Each drive of a pool robot has a sealed gearmotor that turns a ring gear inside the track's wheel. This part joins the two and runs in pool water, without grease. Distances are from the motor shaft's tip, outward positive.

- Shaft: 8 mm, with a flat 3 mm from its axis over the last 14.5 mm, tapped M4 in its end. The seal's housing ends at -15.2 mm. The gearhead's own bearing carries the shaft from -37 to -27 mm.
- Support: a plain polymer bush of 16 mm nominal bore, from 1.3 to 7.3 mm. It closes a little when pressed in and swells in water.
- Ring gear: 50 teeth, module 1.5, 20 degrees, from 8.5 to 23 mm, with its axis 27 mm from the shaft's.
- Ratio 50:14.
- Torque: 0.56 N·m rated, 1.34 N·m peak, at 132 rpm, both ways.
- It must come off with a screwdriver.
- 40,000 a year.

Running wet and unlubricated against plastic points to acetal, and at 40,000 a year it is moulded in one piece.

Fourteen teeth of module 1.5 give the ratio at the 27 mm centre distance. They are 13.5 mm wide and slightly thin, for backlash. At peak torque they push with 1.34 / 0.0105 = 128 N, which bends their roots with about 23 MPa. Acetal takes about 60 MPa.

The neck beside the teeth is the journal. It is 15.75 mm across, not 16, because the bush closes as it is fitted and swells. The load therefore goes into the bush close to the teeth, but they overhang it: their middle lies 10.95 mm outboard of the bush's, and the middle of the gearhead's bearing 36.3 mm inboard. At peak the full push on the teeth is 128 / cos 20° = 136 N. With the neck resting in the bush, 136 x 10.95 / 36.3 = 41 N of side load, nearly a third of the push, reaches the gearhead, and the bush takes 177 N.

A flatted socket 14.5 mm deep takes the whole flat of the shaft. An M4 screw bears on a 2.5 mm web beyond the shaft's tip, with its head sunk in an 11 mm bore that runs in through the teeth. Socket, bore and teeth are drafted for a straight pull.

The part in FreeCAD (millimetres):

```python
"""Pinion. z points outboard from its inner end, which lies 14.5 mm inboard of the shaft's tip: take 14.5 off z for the brief's distances. WHEEL_X, GEARHEAD_X and PINION_X are measured from the robot's middle."""

import math
import FreeCAD as App
import Part
from FreeCAD import Vector

WALL = 2.5
DRAFT = 0.7  # degrees
WHEEL_X = 149.5
MODULE = 1.5
PINION_TEETH = 14
BACKLASH = 0.3
JOURNAL_D = 16
JOURNAL_PLAY = 0.25  # off the pinion's neck, since the bush closes as it is pressed in and swells in water
SHAFT_D = 8
SHAFT_FLAT = 3
GEARHEAD_X = 112
DRIVE_SHAFT_L = 29
PINION_X = GEARHEAD_X + 14.5


def lean(height, angle=DRAFT):
    return abs(height) * math.tan(math.radians(angle))


def polar(radius, angle, z):
    return Vector(radius * math.cos(math.radians(angle)), radius * math.sin(math.radians(angle)), z)


def flatted(z, grow=0):
    """The section of an 8 mm shaft with its flat."""
    radius = SHAFT_D / 2 + grow
    angle = math.degrees(math.acos((SHAFT_FLAT + grow) / radius))
    arc = Part.makeCircle(radius, Vector(0, 0, z), Vector(0, 0, 1), angle, 360 - angle)
    flat = Part.makeLine(polar(radius, -angle, z), polar(radius, angle, z))
    return Part.Wire([arc, flat])


def turned(points):
    """A profile of (radius, height) points, revolved about an upright axis."""
    profile = Part.makePolygon([Vector(r, 0, z) for r, z in points + points[:1]])
    return Part.Face(profile).revolve(Vector(0, 0, 0), Vector(0, 0, 1), 360)


def gear_outline(teeth, inner, outer, thicker, z):
    """Involute teeth of 20 degrees between two radii, thicker than half a pitch by thicker."""
    pitch = MODULE * teeth / 2
    base = pitch * math.cos(math.radians(20))

    def involute(a):
        return math.tan(a) - a

    def half(r):
        return math.degrees((math.pi * MODULE / 2 + thicker) / (2 * pitch) + involute(math.radians(20)) - involute(math.acos(min(base / r, 1))))

    def at(r, side, n):
        return polar(r, 360 * n / teeth + side * half(r), z)

    flank = (base, (base + outer) / 2, outer)
    edges = []
    for k in range(teeth):
        up = [at(r, -1, k) for r in flank]
        down = [at(r, 1, k) for r in reversed(flank)]
        edges += [
            Part.LineSegment(at(inner, -1, k), up[0]).toShape(),
            Part.Arc(*up).toShape(),
            Part.LineSegment(up[-1], down[0]).toShape(),
            Part.Arc(*down).toShape(),
            Part.LineSegment(down[-1], at(inner, 1, k)).toShape(),
            Part.LineSegment(at(inner, 1, k), at(inner, -1, k + 1)).toShape(),
        ]
    return Part.Wire(edges)


def gear(teeth, inner, outer, thicker, z0, z1):
    """A drafted gear that has these sizes halfway up."""
    d = lean(z1 - z0) / 2
    return Part.makeLoft([gear_outline(teeth, inner + e, outer + e, thicker + 2.2 * e, z) for e, z in ((d, z0), (-d, z1))], True, True)


DRIVE_WEB = 14.5


def socket(z0, z1, play=0.03, angle=DRAFT):
    """A drafted pocket for the end of a flatted shaft, which enters at z0."""
    return Part.makeLoft([flatted(z0, play + lean(z1 - z0, angle)), flatted(z1, play)], True, True)


PINION_SOCKET = GEARHEAD_X + DRIVE_SHAFT_L - PINION_X
PINION_TEETH_Z = (WHEEL_X - PINION_X, WHEEL_X + DRIVE_WEB - 1 - PINION_X)

# Its neck is the journal, close beside the teeth
pitch, (start, end), web, neck = MODULE * PINION_TEETH / 2, PINION_TEETH_Z, PINION_SOCKET, (JOURNAL_D - JOURNAL_PLAY) / 2
pinion = turned([(0, 0), (6.2, 0), (6.4, web - 1), (neck, web + 0.6), (neck, start), (0, start)])
pinion = pinion.fuse(gear(PINION_TEETH, pitch - 1.25 * MODULE, pitch + MODULE, -BACKLASH / 2, start, end))
pinion = pinion.cut(socket(0, web, 0, 0.55))
pinion = pinion.cut(Part.makeCylinder(4.4 / 2, end - web, Vector(0, 0, web)))
floor = web + WALL
pinion = pinion.cut(Part.makeCone(11 / 2 - lean(end - floor), 11 / 2, end - floor, Vector(0, 0, floor)))

result = pinion
Part.show(result)
```
